At each end of a robot arm's swing, this part strikes a steel crush tube and stops the arm. It sits on the arm's machined hub face, and all sizes are from that face and the shoulder axis. The tubes are 60 mm across, with their centrelines 50 mm off the face and 259 mm from the axis. When they touch, the middle of each 90 mm long tube is 16° round from the dog's middle. A tube folds at 120 kN. A fixed drum of 223 mm radius begins 10 mm off the face. On top of it, in the dog's path, is a cast pad, 11 to 44 mm off the face, whose corners reach 231 mm from the axis. The part must keep outside both. Flat metal is available out to 345 mm radius, from 40° on one side of the dog's middle to 10° on the other. It works in dust and spray; 120 a year.

120 kN acting 50 mm off the face is a shear blow with 6.0 kN m of tipping, from either side. The part is a thick block on a thin foot, which sand casting in ductile iron gives in one piece.

The block is a wedge, about 39 mm wide inside and 77 mm outside, so each flank meets its tube squarely. It stands 80 mm high and covers the tube's mouth, which spans 20 to 80 mm. Its inner end keeps about 9 mm from the drum, but only about 1 mm from the corners of the drum's pad. Both are left as cast and can be out by more than that, so the dog could strike the pad in mid-swing. The block can't be shortened, since the tube begins 229 mm from the axis. The pad serves only for the first cut on the drum's casting, so the drum's designer is asked to have its corners ground back to 226 mm from the axis after that cut and before the arm goes on, which leaves nearly 6 mm. The dog itself is drawn for the ground pad.

A 17 mm plate runs out to one side, where the hub face has room. It takes three M20 screws and two 16 mm dowels, which carry the blow in shear. A fourth M20 goes down through the block, with its head sunk 28 mm, and keeps the block from tipping. The dowel holes are reamed 0.1 mm over size so that the dog slides on.

The part in FreeCAD (millimetres):

```python
"""Stop dog."""

import math

import FreeCAD as App
import Part
from FreeCAD import Vector

STOCK = 3  # on each machined face of a casting
DOWEL_PLAY = 0.1
CLEARANCE = {3: 3.4, 4: 4.5, 5: 5.5, 6: 6.6, 8: 9, 10: 11, 12: 13.5, 16: 17.5, 20: 22}
HEAD_SEAT = {6: 11, 8: 15, 10: 18, 12: 20, 16: 26, 20: 33}


def polar(radius, angle, centre=(0, 0)):
    return centre[0] + radius * math.cos(math.radians(angle)), centre[1] + radius * math.sin(math.radians(angle))


def rounded(corners, z, inset=0):
    """A wire at height z through counterclockwise corners (x, y, radius), moved inwards by inset."""
    points, runs = [Vector(x, y, z) for x, y, _ in corners], []
    for k, (_, _, radius) in enumerate(corners):
        here = points[k]
        back, ahead = (points[k - 1] - here).normalize(), (points[(k + 1) % len(points)] - here).normalize()
        half = back.getAngle(ahead) / 2
        middle = (back + ahead).normalize()
        shift = inset if ahead.cross(back).z > 0 else -inset  # an inside corner grows
        here = here + middle * (shift / math.sin(half))
        radius -= shift
        leg = radius / math.tan(half)
        runs.append((here + back * leg, here + middle * (radius / math.sin(half) - radius), here + ahead * leg))
    edges = []
    for run, following in zip(runs, runs[1:] + runs[:1]):
        edges.append(Part.Arc(*run).toShape())
        edges.append(Part.LineSegment(run[-1], following[0]).toShape())
    return Part.Wire(edges)


def slab(corners, start, end, draft):
    """A profile in x and y, drawn out along z from start to end; it shrinks on the way."""
    inset = (end - start) * math.tan(math.radians(draft))
    return Part.makeLoft([rounded(corners, start), rounded(corners, end, inset)], True, True)


def drilled(spots, top, d, depth):
    """Round cutters, d across, that go down from top by depth."""
    return [Part.makeCylinder(d / 2, depth + 1, Vector(x, y, top - depth)) for x, y in spots]


CRUSH_LENGTH = 90
DOG_ANGLE = 90
DOG_FLARE = 16
DOG_SCREWS = [polar(310, angle) for angle in (56, 67, 78)]
DOG_BLOCK_SCREW = polar(272, DOG_ANGLE)  # keeps the block from tipping when it strikes
DOG_DOWELS, DOG_DOWEL = [polar(312, 61.5), polar(318, 87)], (16, 32)  # they take the blow in shear
DOG_TURN, DOG_PLATE_T, DOG_HEIGHT = 18, 15, 80  # it is drawn turned, to lie along x
DOG_BLOCK = [(*polar(-side * CRUSH_LENGTH / 2, DOG_ANGLE + DOG_TURN + side * DOG_FLARE + 90, polar(out, DOG_ANGLE + DOG_TURN + side * DOG_FLARE)), 4)
             for out, side in ((228, 1), (228, -1), (296, -1), (296, 1))]  # its flanks meet the crush tubes squarely
DOG_PLATE = [(*polar(radius, angle + DOG_TURN), r) for radius, angle, r in (
    (292, 51, 12), (334, 51, 12), (340, 66, 200), (340, 81, 200), (336, 93, 10),
    (262, 93, 6), (262, 87, 6), (290, 83, 12), (292, 67, 200))]
DOG_SPOTS, DOG_DOWEL_SPOTS, DOG_BLOCK_SPOTS = [
    [polar(math.hypot(x, y), math.degrees(math.atan2(y, x)) + DOG_TURN) for x, y in spots]
    for spots in (DOG_SCREWS, DOG_DOWELS, [DOG_BLOCK_SCREW])]
DOG_BLOCK_GRIP = 52
DOG_GATE = polar(266, DOG_ANGLE + DOG_TURN)
DOG_CUTS = [
    # underside
    Part.makeBox(280, 140, STOCK + 1, Vector(-4 - 280 / 2, 280 - 140 / 2, -STOCK - 1)),
    # top
    Part.makeCylinder(106 / 2, STOCK + 1, Vector(*DOG_GATE, DOG_HEIGHT)),
]
DOG_HOLES = [
    # screw seats
    *drilled(DOG_SPOTS, DOG_PLATE_T + 2, HEAD_SEAT[20], 2),
    # screws
    *drilled(DOG_SPOTS, DOG_PLATE_T, CLEARANCE[20], DOG_PLATE_T + 2),
    # block screw
    *drilled(DOG_BLOCK_SPOTS, DOG_HEIGHT, CLEARANCE[20], DOG_HEIGHT + 2),
    # block screw seat
    *drilled(DOG_BLOCK_SPOTS, DOG_HEIGHT, HEAD_SEAT[20], DOG_HEIGHT - DOG_BLOCK_GRIP),
    # dowel holes
    *drilled(DOG_DOWEL_SPOTS, DOG_PLATE_T + 2, DOG_DOWEL[0] + DOWEL_PLAY, DOG_PLATE_T + 5),
]

plate = slab(DOG_PLATE, -STOCK, DOG_PLATE_T + 2, 2)
block = slab(DOG_BLOCK, -STOCK, DOG_HEIGHT + STOCK, 1.1)
dog = plate.fuse(block).removeSplitter()
for tool in DOG_CUTS + DOG_HOLES:
    dog = dog.cut(tool)

result = dog.removeSplitter()
Part.show(result)
```
